Late in a toy's step-up train, this part takes drive from one shaft and passes it on faster to the spark shaft.

Module 0.4, 20°; pinions are shifted by 0.35 module. Heights are from the inner face of the far plate.
- Driver: 25 teeth, nylon, 6.94 mm away, heights 4.1 to 5.6. Its own 4.6 mm pinion continues up from there.
- Driven: an 8-tooth brass pinion, 5.74 mm away, heights 4.6 to 9.0. On the same shaft sit a 6.2 mm disc, from 3.8 to 4.6, and a 7.3 mm wheel from 9.0 up.
- A brake housing round that shaft ends at 5.6, with a notch of 2.7 mm radius about our axis.
- Our shaft is 1.8 mm steel with a stop at 4.1.

About 1,500 rpm; at most 1.9 N mm. 30,000 a year.

Centre distances fix both tooth counts: 9 for the driven pinion and 20 for the wheel. I mould them as one piece, so no joint has to hold them in step. Acetal runs well against the nylon driver and the brass pinion, and the tooth load is only 1.9 / 1.8 = 1.1 N.

The pinion starts on the shaft's stop and is 2.1 mm long, which covers the driver's full width. The wheel follows from 6.2 to 7.7 mm. There it clears the brake housing by 0.6 mm and passes between the disc and the wheel of the next shaft. At 8.8 mm in diameter it also clears the driver's own pinion by about 0.26 mm.

The bore runs through both sets of teeth, so the press fit is 3.2 mm long between its lead-ins, with 0.04 mm of grip. Under the pinion's roots 0.56 mm of wall remains. Both ends have a 0.2 mm lead-in. Both sets of teeth draw the same way from the mould.

The model, in FreeCAD:

```python
"""Third gear. z = 0 is the wheel's face on the pinion's side, 6.2 mm above the far plate's inner face; the pinion points down toward that plate."""

from math import acos, cos, degrees, pi, radians, sin, tan

import FreeCAD as App
import Part
from FreeCAD import Vector


def polar(length, angle):
    return Vector(length * cos(radians(angle)), length * sin(radians(angle)), 0)


MODULE, PRESSURE_ANGLE, THINNING = 0.4, 20, 0.03
PINION_SHIFT, PINION_ADDENDUM = 0.35, 0.85  # in modules
PINION_TEETH = 9
LAST_TEETH = 20
GEAR_WIDTH = 1.5
BORE_CHAMFER = 0.2
THIRD_PINION = 2.1
GRIP = 0.04
STEEL_BODY = 1.8


def gear_outline(teeth, shift=0.0, addendum=1.0, module=MODULE):
    """Involute spur teeth, one of them on +X."""
    alpha, pitch = radians(PRESSURE_ANGLE), module * teeth / 2
    base, tip, root = pitch * cos(alpha), pitch + module * (addendum + shift), pitch - module * (1.25 - shift)
    start = max(base, root)

    def half(r):
        roll = acos(min(base / r, 1))
        return degrees((pi / 2 + 2 * shift * tan(alpha) - THINNING / module) / teeth + tan(alpha) - alpha - tan(roll) + roll)

    edges = []
    for k in range(teeth):
        middle = 360 * k / teeth
        rising = [polar(r, middle - half(r)) for r in (start, (start + tip) / 2, tip)]
        falling = [polar(r, middle + half(r)) for r in (tip, (start + tip) / 2, start)]
        root_start = polar(root, middle + half(start))
        root_end = polar(root, middle + 360 / teeth - half(start))
        if root < base:
            edges.append(Part.LineSegment(polar(root, middle - half(base)), rising[0]).toShape())
        edges.append(Part.Arc(*rising).toShape())
        edges.append(Part.LineSegment(rising[-1], falling[0]).toShape())
        edges.append(Part.Arc(*falling).toShape())
        if root < base:
            edges.append(Part.LineSegment(falling[-1], root_start).toShape())
        edges.append(Part.LineSegment(root_start, root_end).toShape())
    return Part.Face(Part.Wire(edges))


def pinion_outline(teeth):
    return gear_outline(teeth, PINION_SHIFT, PINION_ADDENDUM)


def gear_bore(seat_d, start, end):
    """Tight on its seat, with a lead-in at each end."""
    r, c = (seat_d - GRIP) / 2, BORE_CHAMFER
    return round_part([(r + c, start), (r, start + c), (r, end - c), (r + c, end)])


def round_part(profile):
    """A round body, here the one cut out as the bore, from its half section: (radius, level) from one end to the other."""
    section = [(0, profile[0][1]), *profile, (0, profile[-1][1]), (0, profile[0][1])]
    face = Part.Face(Part.makePolygon([Vector(r, 0, z) for r, z in section]))
    return face.revolve(Vector(0, 0, 0), Vector(0, 0, 1), 360)


teeth = LAST_TEETH
seat_d = STEEL_BODY
pinion = THIRD_PINION

gear = gear_outline(teeth).extrude(Vector(0, 0, GEAR_WIDTH))
gear = gear.fuse(pinion_outline(PINION_TEETH).extrude(Vector(0, 0, -pinion)))
gear = gear.cut(gear_bore(seat_d, -pinion, GEAR_WIDTH)).removeSplitter()

result = gear
Part.show(result)
```
